3,000 of these a year will close the pivots of a fast linkage. The cap screws into the end of an 8 mm pin and clamps the inner ring of a ball bearing.

Datum is the ring's outer face. The ring measures 8 mm inside and 10.4 mm outside. Round it the outer ring turns with the link; its flange is 18 mm across and level with the inner ring to within 0.03 mm. The cap must not touch it. The pin ends up to 0.5 mm below the datum and has an M5 thread 10 mm deep.

The bearing sits in a recess of 18.25 mm diameter, whose rim is 3 mm above the datum in most places. A plate passes 3.5 mm above the datum. Grit should be kept off the bearing.

It must hold a bearing preload of about 40 N along the pin. Fitters must be able to undo the cap from its face.

Head and screw are one turned piece of free-cutting steel, blackened. A washer with an M5 button head is 3.75 mm high and would not fit under the plate, 3.5 mm above the ring.

The cap bears on a step of 10.4 mm diameter and 0.5 mm height, the size of the inner ring. The 17.6 mm head thus stays almost 0.5 mm clear of the turning flange, yet covers nearly all of it and leaves a gap of only 0.3 mm to the recess. At 3 mm overall the head ends flush with the link in most places.

The stem is 8 mm long, within the pin's 10 mm thread. Its first 1.6 mm is necked to 3.8 mm, so the thread runs out before the shoulder and the step seats squarely on the ring.

Four spanner holes, 2.2 mm wide and 1.7 mm deep on a 10.5 mm circle, turn it from the face. They need no height, as a hexagon would.

The model, in FreeCAD:

```python
"""Pivot cap."""

import math

import FreeCAD as App
import Part
from FreeCAD import Vector

Z = Vector(0, 0, 1)
LEAD_IN = 0.3
RING_D = 10.4
CAP_D = 17.6
CAP_T = 3
CAP_STEP = 0.5
CAP_THREAD = 5
CAP_STEM = 8
CAP_NECK_D, CAP_NECK, SPANNER_PCD = 3.8, 1.6, 10.5
SPANNER_D, SPANNER_DEPTH = 2.2, 1.7


def turned(*outline):
    """A body of revolution about z, from (diameter, z) corners."""
    points = [Vector(d / 2, 0, z) for d, z in outline]
    half = Part.Face(Part.makePolygon(points + points[:1]))
    return half.revolve(Vector(0, 0, 0), Z, 360)


cap = turned((0, -CAP_STEM), (CAP_NECK_D, -CAP_STEM), (CAP_THREAD, -CAP_STEM + 2 * LEAD_IN), (CAP_THREAD, -CAP_NECK), (CAP_NECK_D, -CAP_NECK),
             (CAP_NECK_D, 0), (RING_D, 0), (RING_D, CAP_STEP), (CAP_D, CAP_STEP), (CAP_D, CAP_T - LEAD_IN),
             (CAP_D - 2 * LEAD_IN, CAP_T), (0, CAP_T))

for i in range(4):
    angle = math.radians(90 * i)
    mouth = Vector(SPANNER_PCD / 2 * math.cos(angle), SPANNER_PCD / 2 * math.sin(angle), CAP_T)
    cap = cap.cut(Part.makeCylinder(SPANNER_D / 2, SPANNER_DEPTH, mouth, -Z))

result = cap
Part.show(result)
```
